- Job: connects a robot's steered wheel to the kingpin above it, from one side of the tyre.
- Datum: the kingpin's axis and the underside of its flange.
- Kingpin: flange 44 mm across, four M5 threads on a 33 mm circle at 45°, and a 16 mm spigot 4 mm long.
- Axle: 112 mm below the flange, square to the kingpin's axis. Its M16 end has flats 13 mm apart. A washer face stands 38 mm from the axis; the thread ends at 68 mm and its nut needs 20.
- Tyre: 200 mm diameter, 60 wide, centred under the kingpin.
- Steering stop: a fixed 6 mm pin, 38 mm from the axis, reaches 6 mm below the flange. It must end the steering just past 50° both ways; straight ahead, it lies square to the axle.
- Loads: 170 N upward, 170 N sideways at the floor, 25 N m about the axle.
- Wet floors; 9,600 a year.

With the tyre only 12 mm below the flange, whatever goes between must be thin. An 8 mm S235 plate, laser-cut and bent once, leaves 4 mm over the tyre and 8 mm beside it. The M5 screws are countersunk from below, so their heads stay out of that gap.

The leg is 40 mm wide. At the bend, 170 N × (42 + 208) mm over 40 × 8² / 6 gives 100 MPa, against a yield of 235. The 25 N m about the axle means 250 N at the tread, which twists the top with 250 N × 208 mm = 52 N m. Over 0.291 × 40 × 8² that adds 70 MPa of shear. All at once, √(100² + 3 × 70²) makes 157 MPa, still below the yield.

A hole with flats 13.2 mm apart takes the axle's torque, so the nut only clamps. A 50 mm round boss backs the kingpin's flange.

The plate's straight edges also serve as the stop: they meet the pin where 38 × cos α = 20 + 3, at 52.7°. For this to work both ways, the top runs on 36 mm past the axis, as the pin touches 30 mm out. The steel is coated against rust.

The model, in CadQuery:

```python
"""Fork. The origin is on the floor under the kingpin, whose flange rests on z = 212; the axle lies along y."""

import cadquery as cq

TYRE_R = 100
AXLE_THREAD = 16
AXLE_FLATS = 13
FORK_IN, FORK_OUT, FORK_T, FORK_W, FORK_BOSS, FORK_TOP, KINGPIN_PCD = 38, 36, 8, 40, 50, 212, 33
CLEAR = {3: 3.4, 4: 4.5, 5: 5.5, 6: 6.6}
BEND_R = 10

outer = -FORK_IN - FORK_T
bend_out = BEND_R + FORK_T

# Bent sheet, with rounded ends
fork = (
    cq.Workplane("YZ")
    .moveTo(FORK_OUT, FORK_TOP)
    .hLineTo(outer + bend_out)
    .tangentArcPoint((-bend_out, -bend_out))
    .vLineTo(TYRE_R - 22)
    .hLineTo(-FORK_IN)
    .vLineTo(FORK_TOP - bend_out)
    .tangentArcPoint((BEND_R, BEND_R))
    .hLineTo(FORK_OUT)
    .close()
    .extrude(FORK_W / 2, both=True)
)
fork = fork.edges("|Y").edges("<Z").fillet(16)
fork = fork.edges("|Z").edges(">Y").fillet(4)

# Kingpin boss
boss = cq.Workplane("XY", origin=(0, 0, FORK_TOP - FORK_T)).circle(FORK_BOSS / 2).extrude(FORK_T)
fork = fork.union(boss)

# Axle hole, with flats toward both ends of x
axle_plane = cq.Workplane("XZ", origin=(0, 0, TYRE_R))
flats = axle_plane.rect(AXLE_FLATS + 0.2, 2 * AXLE_THREAD).extrude(-outer)
axle = axle_plane.circle((AXLE_THREAD + 0.2) / 2).extrude(-outer).intersect(flats)
fork = fork.cut(axle)

# Kingpin bore, and holes for ISO 10642 heads in the underside
underside = cq.Workplane("YX", origin=(0, 0, FORK_TOP - FORK_T))
fork = (
    fork.copyWorkplane(underside)
    .pushPoints([(0, 0)])
    .hole(16.2)
    .copyWorkplane(underside)
    .polarArray(KINGPIN_PCD / 2, 45, 360, 4)
    .cskHole(CLEAR[5], 2.24 * 5, 90)
)

result = fork
```
